- Job: locks a telescopic leg tube at one of several lengths. The user turns it by hand, without tools, and often.
- Distances count outward from the tube's axis.
- Tube: 28 mm outside, 2 mm wall, with a row of 6.3 mm holes facing the screw.
- Socket round the tube: bore 28.6 mm, with a boss tapped M8 × 1.25. The boss's outer face is at 25.5 mm.
- A wave washer, 8.4 mm inside and 0.5 mm high when drawn down, lies on the boss.
- A nylon-tipped screw drags on the thread at 21.5 mm.
- A cover surrounds the boss out to about 30 mm, with an opening 25 mm wide.
- Load: the tube pushes along its axis with 600 N.
- The tube must be free after four turns, without taking the screw out.
- Dust, sweat, some rain. 100 a year.

The screw has to catch the tube, not clamp it, so it ends in a plain 6 mm dog. The dog reaches through the 2 mm wall, and 600 N shears it at only 21 MPa. Four turns draw it back 5 mm, which leaves its tip 1 mm clear of the tube.

The M8 thread stops 0.8 mm short of the tube, so it cannot mark it and the dog's free length stays short. A relief under the head lets the 13 mm head draw down squarely on the wave washer.

An 8 mm stem carries the grip out past the cover. A cross hole, reamed to 3.97 mm, takes a pressed 4 mm dowel as a tommy bar, 45 mm from the tube's axis. That leaves room for fingers behind it.

All diameters are coaxial, so the piece is turned from free-cutting steel bar, which threads cleanly. Blackening protects only as long as its oil stays on, and hands, sweat and rain take that off. So the screw is to be zinc-plated, 5 µm thick, and passivated, not blackened. A thread cut to 6g leaves room for that layer.

The model, in CadQuery:

```python
"""Setting screw. z counts outward from the underside of its head, which lies 26 mm from the tube's axis when drawn down."""

import cadquery as cq

DOWEL_GRIP = 0.03
LEAD_IN = 0.5
M8_RELIEF = (6.4, 2)
TUBE_D = 28
SET_PIN_D = 6
SET_THREAD = 8
BOSS_Y = 25.5
WAVE_WASHER_H = 0.5
SET_Y = BOSS_Y + WAVE_WASHER_H
SET_THREAD_END = TUBE_D / 2 + 0.8 - SET_Y  # the dog enters a hole and the head is drawn down on a wave washer; the thread stays clear of the tube
SET_HEAD_D = 13
SET_STEM_D = 8
SET_HEAD_L = 24
TOMMY_D = 4
TOMMY_Z = 19
C = LEAD_IN


def bevelled(d, z0, z1, c=C):
    """A diameter from z0 to z1 with a chamfer at both ends; a negative chamfer opens a bore."""
    return [(d / 2 - c, z0), (d / 2, z0 + abs(c)), (d / 2, z1 - abs(c)), (d / 2 - c, z1)]


def steps(*runs):
    """Diameters (d, z0, z1), one after the other."""
    return [(d / 2, z) for d, z0, z1 in runs for z in (z0, z1)]


SETTING_SCREW = [
    (0, -16),
    *bevelled(SET_PIN_D, -16, 0)[:2],
    (SET_PIN_D / 2, SET_THREAD_END),
    (SET_THREAD / 2 - 0.3, SET_THREAD_END),
    *steps((SET_THREAD, SET_THREAD_END + 0.3, -M8_RELIEF[1]), (M8_RELIEF[0], -M8_RELIEF[1], 0), (SET_HEAD_D, 0, 2)),
    (SET_STEM_D / 2, 4.5),
    *bevelled(SET_STEM_D, 0, SET_HEAD_L)[2:],
    (0, SET_HEAD_L),
]

screw = cq.Workplane("XZ").polyline(SETTING_SCREW).close().revolve(360, (0, 0), (0, 1))
tommy_hole = (
    cq.Workplane("XZ", origin=(0, 0, TOMMY_Z))
    .circle((TOMMY_D - DOWEL_GRIP) / 2)
    .extrude(SET_HEAD_D, both=True)
)

result = screw.cut(tommy_hole)
```
